Four of these screws hold the two end covers of an air cylinder to its barrel, and the machine bolts onto the cylinder through them. That makes 20,000 a year.

From the surface under the head:

- the cover's head seat is 16.5 mm wide and 8 mm deep, and the head must stay below the face;
- the cover's hole is 12.3 mm and 7 mm long, followed by an M12 x 1.25 thread in aluminium, 15 mm deep;
- behind the rear pair of screws, a moving guide rod comes within 22 mm, and overshoots by 0.8 mm at a hard stop.

An M8 mounting bolt must screw in from the head's side, with 16 mm of thread. In the front pair, an M6 bolt must be able to pass right through instead. The tightening key has to go through a 12.5 mm hole in a plate ahead of the screw.

Each screw is tightened to 12 kN, and the hardest stop adds up to 4.9 kN.

The part is a tube with a head, and at 20,000 a year it is cold headed from 23MnB4. The M12 thread is rolled, the M8 thread tapped, and the screw tempered to class 8.8 and zinc plated.

The fine M12 pitch matters because the wall is thin. Between the thread's 10.47 mm root and the 8 mm inner thread lie 36 mm², so 12 + 4.9 kN gives about 470 MPa, below the 640 MPa yield. In the rear pair a mounting bolt's pull adds to this, and is to be tested. A coarse M12 thread would leave only 26 mm², or 650 MPa.

The head, 15.5 x 7.5 mm, sits 0.5 mm under the face. A twelve-point socket, 10 mm across flats and 4 mm deep, takes a key that passes the 12.5 mm hole. The M8 thread starts at the socket's floor, and its 6.8 mm core runs right through for the M6 bolt.

The 19.5 mm shank puts 12.5 mm into the barrel and ends 2.5 mm from the guide rod, which leaves 1.7 mm at a hard stop. Its first 3 mm are plain and centre it in the cover.

The model, in FreeCAD:

```python
"""Flange screw. Hollow screw: it holds a cover, and its inner thread takes a mounting bolt. The head bears on z = 0."""

import math
import FreeCAD as App
import Part
from FreeCAD import Vector

SEAT_EDGE = 0.15  # chamfer at the mouth of the M8 thread
LEAD_ANGLE = 30  # of the socket's mouth to the head's face, and of the neck's cone to the axis
LEAD_SLOPE = math.tan(math.radians(LEAD_ANGLE))
M8 = (8, 1.25, 6.8)
M12_FINE = (12, 1.25, 10.75)  # flange screws in the barrel
HEAD_D = 15.5
HEAD_H = 7.5
HEAD_R = 0.5
UNDER_HEAD_R = 0.2
SOCKET_AF = 10  # twelve-point socket
SOCKET_DEPTH = 4
SOCKET_FLOOR = HEAD_H - SOCKET_DEPTH
SOCKET_MOUTH_D = 12.2
SOCKET_MOUTH_DEPTH = (SOCKET_MOUTH_D - SOCKET_AF) / 2 * LEAD_SLOPE
SOCKET_BLEND = 0.3  # the socket's points rise from its round floor
SHANK_L = 19.5
SHANK_TIP = 0.8  # chamfer
SHANK_PLAIN = 3  # centres the screw in the cover
SHANK_THREAD_L = 14
NECK_D = 11.2  # the blank that the thread is rolled on
NECK_CONE = (M12_FINE[0] - NECK_D) / 2 / LEAD_SLOPE
MOUNT_TAP_L = 16  # ISO 21287 mounting thread M8


def half_section(*points):
    """Half a round piece's section, from (radius, height) points."""
    corners = [Vector(x, 0, z) for x, z in points]
    return Part.Face(Part.makePolygon(corners + corners[:1]))


def revolved(section):
    return section.revolve(Vector(0, 0, 0), Vector(0, 0, 1), 360)


def circles_at(shape, z):
    return [e for e in shape.Edges if isinstance(e.Curve, Part.Circle) and abs(e.Curve.Center.z - z) < 0.01]


def socket():
    """Twelve-point socket: two hexagons, with a point along +y."""
    corners = []
    for i in range(24):
        # Points and notches take turns, 15 degrees apart
        radius = SOCKET_AF / 2 / math.cos(math.radians(15 if i % 2 else 30))
        angle = math.radians(15 * i)
        corners.append(Vector(radius * math.cos(angle), radius * math.sin(angle), SOCKET_FLOOR))
    return Part.Face(Part.makePolygon(corners + corners[:1]))


r, neck, run_out = M12_FINE[0] / 2, NECK_D / 2, SHANK_THREAD_L - SHANK_L
screw = revolved(half_section((0, -SHANK_L), (r - SHANK_TIP, -SHANK_L), (r, SHANK_TIP - SHANK_L), (r, run_out), (neck, run_out),
                              (neck, -SHANK_PLAIN - NECK_CONE), (r, -SHANK_PLAIN), (r, 0), (HEAD_D / 2, 0), (HEAD_D / 2, HEAD_H), (0, HEAD_H)))
screw = screw.makeFillet(HEAD_R, circles_at(screw, HEAD_H))
screw = screw.makeFillet(UNDER_HEAD_R, circles_at(screw, 0))

# Socket with its chamfered mouth
blend = revolved(half_section((SOCKET_AF / 2, SOCKET_FLOOR), (r, SOCKET_FLOOR), (r, SOCKET_FLOOR + SOCKET_BLEND)))
screw = screw.cut(socket().extrude(Vector(0, 0, SOCKET_DEPTH)).cut(blend))
screw = screw.cut(Part.makeCone(SOCKET_AF / 2, SOCKET_MOUTH_D / 2, SOCKET_MOUTH_DEPTH, Vector(0, 0, HEAD_H - SOCKET_MOUTH_DEPTH)))

# Mounting thread, and the bore right through
tap_end = SOCKET_FLOOR - MOUNT_TAP_L
screw = screw.cut(revolved(half_section((0, -SHANK_L), (M8[2] / 2, -SHANK_L), (M8[2] / 2, tap_end), (M8[0] / 2, tap_end),
                                        (M8[0] / 2, SOCKET_FLOOR - SEAT_EDGE), (M8[0] / 2 + SEAT_EDGE, SOCKET_FLOOR), (0, SOCKET_FLOOR))))

result = screw.removeSplitter()
Part.show(result)
```
